A hand lever outside an oil tank turns a mechanism inside with up to 3 N m, through a fixed sleeve with a 16 mm bore. Along the axis, with the wall's outer face as zero and outward positive, the sleeve runs from -21 to +20 mm, the lever's hub, bore 16 mm, from 20.3 to 44.3 mm with a 5 mm cross hole at 36.3 mm, and the inner drive tube, bore 17 mm, starts at -138 mm with a 5.2 mm wide slot centred at -152 mm. The shaft must hold back hot oil at 35 kPa and must not pull out when the lever is freed; 300 a year.

Three things meet on one axis: a seal, a drive at each end and a stop. A single bar from -165 to +44.3 mm does them all, made of bright S235, grooved, cross drilled, ground to 15.94 mm and nickel plated so that the sealing surface outside does not rust.

Two grooves at +10 and -8 mm lie inside the sleeve. They are 12 mm in diameter and 3.2 mm wide, so a 2.5 mm O-ring is squeezed to 2 mm, by a fifth. The second ring backs up the first.

Three 5 mm cross holes take pins. Those at 36.3 and -152 mm drive hub and tube. The one at -23.8 mm puts its pin 0.3 mm behind the sleeve, so the shaft cannot be drawn out. Even at a groove, 3 N m causes only about 9 MPa of shear.

The part in OpenSCAD (millimetres):

```openscad
// Tap shaft. Its middle pin lies behind the gland (the fixed sleeve), and keeps it in when the lever is freed.

$fn = 96;
eps = 0.01;

CROSS_PIN_D = 5;
GLAND_OUT = 20;
GLAND_IN = 21;
SHAFT_D = 16;
SHAFT_SEALS = [10, -8];
SHAFT_GROOVE = [12, 3.2];  // diameter, width
HUB_L = 24;
HUB_OUT = GLAND_OUT + 0.3;
HUB_PIN = 16;
CRANK_PLAY = 0.3;
TUBE_Y0 = 138;
TUBE_PIN_Y = TUBE_Y0 + 14;
TAP_KEEPER_Y = GLAND_IN + CRANK_PLAY + CROSS_PIN_D / 2;

inner_y = TUBE_PIN_Y + 13;
pins = [HUB_OUT + HUB_PIN, -TAP_KEEPER_Y, -TUBE_PIN_Y];

d = SHAFT_D - 0.06;
edge = 1;


// A round rod from z0 to z1, chamfered at both ends, with a groove about each seal.
module grooved_rod(z0, z1) {
    r = d / 2;
    groove_r = SHAFT_GROOVE[0] / 2;
    groove = SHAFT_GROOVE[1];
    rotate_extrude()
        difference() {
            polygon([
                [0, z0], [r - edge, z0], [r, z0 + edge],
                [r, z1 - edge], [r - edge, z1], [0, z1]
            ]);
            for (z = SHAFT_SEALS)
                translate([groove_r, z - groove / 2])
                    square([r - groove_r + eps, groove]);
        }
}


difference() {
    grooved_rod(-inner_y, HUB_OUT + HUB_L);
    for (z = pins)
        translate([0, 0, z])
            rotate([0, 90, 0])
                cylinder(d = CROSS_PIN_D, h = 2 * SHAFT_D, center = true);
}
```
